- Carries a drone's lift motor at the end of a folding arm.
- Datum: the tube's inner end, at the bottom of a cast sleeve with a 45.1 mm bore, 60 mm deep. The tube is bonded in.
- The motor's seat grips a 45 mm diameter from 271 to 333 mm. The rotor's axis is at 503 mm.
- Through the seat's top come a 6 mm locating peg at 305 mm and a 5 mm rivet at 285 mm.
- Two 5 mm rivets hold the sleeve at 20 mm, 60° above and below the horizontal on one side. On arms of the other hand the sleeve is turned over, so they come from the opposite side.
- Loads: 535 N upward at the rotor's axis, and 37 N m of motor torque about it.
- Two 16 mm² wires, a signal cable and a 10 mm hose run inside.
- Spray, dust, hosing.
- 16,000 a year.

Bending decides. At the sleeve's mouth the lift acts on a lever of 443 mm: 535 x 0.443 = 237 N m, or 240 N m with the motor's torque. A drawn 6061-T6 tube, 45 mm across with a 1.6 mm wall, has a section modulus of 2,290 mm³. The stress is 105 MPa, less than half of yield. The 41.8 mm bore leaves room for wires and hose, and the tube weighs 0.2 kg.

Drawn tube is straight enough to bond as it comes, but its diameter usually strays by more than 0.1 mm either way, and the sleeve leaves only 0.1 mm. So it must be ordered at 45 mm +0/-0.1, anodising included. Then it is only sawn to 333 mm, drilled in a jig and anodised against the spray.

One tube serves both hands. It has four sleeve rivet holes, 60° above and below the horizontal on either side, and each arm uses two. The peg and seat rivet holes are always on top. The peg's hole is 6.2 mm. The five rivet holes are 5.1 mm, because a 5 mm blind rivet may measure 5.08 mm, which is 0.08 mm too thick for a 5.0 mm hole. The designers of the sleeve and the seat are asked to open their mates from 5.0 to 5.1 mm too.

The model, in CadQuery:

```python
"""Outer tube."""

import math
import cadquery as cq

SIDES = (-1, 1)

ARM_REACH = 1060
FOLD_AT = 535
OUTER_D = 45
TUBE_WALL = 1.6
PEG_D = 6  # clocks the tube in the motor's seat
RIVET_HOLE = 5.1  # a 5 mm blind rivet may measure 5.08
SLEEVE_FLOOR = 22
TUBE_END = -170
SEAT_PEG = -198
SADDLES = (-218, -177)
OUTER_LENGTH = ARM_REACH + TUBE_END - FOLD_AT - SLEEVE_FLOOR
SLEEVE_RIVET_X = 42
SLEEVE_RIVET_WAYS = [(0, math.cos(math.radians(s * 60)), math.sin(math.radians(s * 60))) for s in SIDES]

tube = cq.Workplane("YZ").circle(OUTER_D / 2).circle(OUTER_D / 2 - TUBE_WALL).extrude(OUTER_LENGTH)

# Peg and saddle rivet holes, through the top wall only
for x, d in ((SEAT_PEG, PEG_D + 0.2), (SADDLES[0], RIVET_HOLE)):
    tube = tube.cut(cq.Workplane("XY").center(OUTER_LENGTH + x - TUBE_END, 0).circle(d / 2).extrude(OUTER_D))

# Sleeve rivet holes, through both walls for either hand
for out in SLEEVE_RIVET_WAYS:
    across = cq.Plane(origin=(SLEEVE_RIVET_X - SLEEVE_FLOOR, 0, 0), xDir=(1, 0, 0), normal=out)
    tube = tube.cut(cq.Workplane(across).circle(RIVET_HOLE / 2).extrude(OUTER_D, both=True))

result = tube
```
